- Holds a bundle of leads, or a fuel hose, where it lands on the moving deck of a slope mower after hanging in a loop from the frame.
- The deck is 4 mm mild steel and rises and falls by 139 mm under the loop.
- The bundle passes level, 80 mm above the deck, through a rubber grommet with a 24 mm bore. The grommet needs a 30 mm hole and is sold for plates of 2 or 3 mm.
- The foot of an engine stand leaves free deck from 38 mm to one side of the bundle's axis.
- Load: a branch may catch the loop and pull with 100 N along the bundle.
- Vibration, wet grass, some petrol.
- 800 a year.

A snagged lead is the load that counts: 100 N at 80 mm bends the foot with 8 N m. I take the thicker of the two plates that the grommet allows. At 3 mm and with a 56 mm wide foot that gives 95 MPa, well under the 235 of S235. In 2 mm it would be 214 MPa, with nothing left for vibration.

The post is one flat piece, laser-cut and welded upright to the deck, so no screws can shake loose. Half the foot is 28 mm, which leaves 10 mm to the engine stand.

From the foot it tapers to a round head of 23 mm radius about the 30 mm hole. This leaves 8 mm of steel round the grommet and no corner on which the loop could catch as the deck rises.

The part in build123d (millimetres):

```python
"""Cable post. Its grommet holds harness or fuel hose where the loop from the frame ends."""

import math
from build123d import *

SIDES = (1, -1)  # left, right
CABLE_POST_H = 80
CABLE_POST_T = 3
GROMMET_D = 30


def tongue(foot, x, y, r, z0=0):
    """A face that tapers from a foot of that width on the line y = z0 to a round end of radius r about (x, y)."""
    spots = []
    for s in SIDES:
        a = math.atan2(z0 - y, s * foot / 2 - x) + s * math.acos(r / math.hypot(s * foot / 2 - x, z0 - y))
        spots.append((x + r * math.cos(a), y + r * math.sin(a)))
    return Face(Wire([Edge.make_line((-foot / 2, z0), (foot / 2, z0)), Edge.make_line((foot / 2, z0), spots[0]), Edge.make_three_point_arc(spots[0], (x, y + r), spots[1]), Edge.make_line(spots[1], (-foot / 2, z0))]))


foot = 56
holes = [CABLE_POST_H]
d = GROMMET_D
r = 23
t = CABLE_POST_T

with BuildPart() as lug:
    with BuildSketch():
        add(tongue(foot, 0, holes[-1], r))
        with Locations([(0, h) for h in holes]):
            Circle(d / 2, mode=Mode.SUBTRACT)
    extrude(amount=t)

result = lug.part
```
